People carry a full glass bioreactor, about 20 kg, by two of these handles on its lid, and one handle may take the whole 196 N for a moment. Each stands on the lid's flat top face, where two holes 100 mm apart bring M5 countersunk screws up from below, with their ends 7 mm above that face; next to each hole the knob of a clamp screw begins 11 mm from the hole's centre on the inner side, and the lid's edge lies 7 mm away on the outer side. A hand must fit underneath, the lid is washed and steamed at 121 °C, and 600 handles are needed a year.

One length of 10 mm round 316L rod, bent twice, makes the grip and both legs without a weld. With all 196 N at the middle of the 100 mm span, bending is at most 196 x 100 / 4 / 98 = 50 MPa, well within what the steel bears.

The same 10 mm suits the feet. It leaves about 6 mm to the clamp knob and 2 mm to the lid's edge, and there is still 2.5 mm of steel round an M5 thread.

The grip's centre line is 38 mm up, so 33 mm is clear below it, with 90 mm between the legs for the fingers. Both bends have a 15 mm radius, so one tool setting does them. They leave each leg straight for 23 mm, and the 13 mm drilled hole stays well out of the bend. It is tapped 10 mm deep, so a screw that reaches in 7 mm tightens on the lid before it runs out of thread.

The model, in build123d:

```python
"""Handle."""

from build123d import *

HANDLE_D = 10
HANDLE_SPAN = 100
HANDLE_H = 38
HANDLE_BEND = 15
HANDLE_SCREW = 5
HANDLE_CORE = 4.2
HANDLE_TAPPED = 10
HANDLE_DRILLED = 13

half = HANDLE_SPAN / 2
with BuildPart() as handle:
    with BuildLine(Plane.YZ):
        FilletPolyline((-half, 0), (-half, HANDLE_H), (half, HANDLE_H), (half, 0), radius=HANDLE_BEND)
    with BuildSketch(Plane((0, -half, 0))):
        Circle(HANDLE_D / 2)
    sweep()
    with Locations((0, -half), (0, half)):
        Hole(HANDLE_SCREW / 2, HANDLE_TAPPED)
        Hole(HANDLE_CORE / 2, HANDLE_DRILLED)

result = handle.part
```
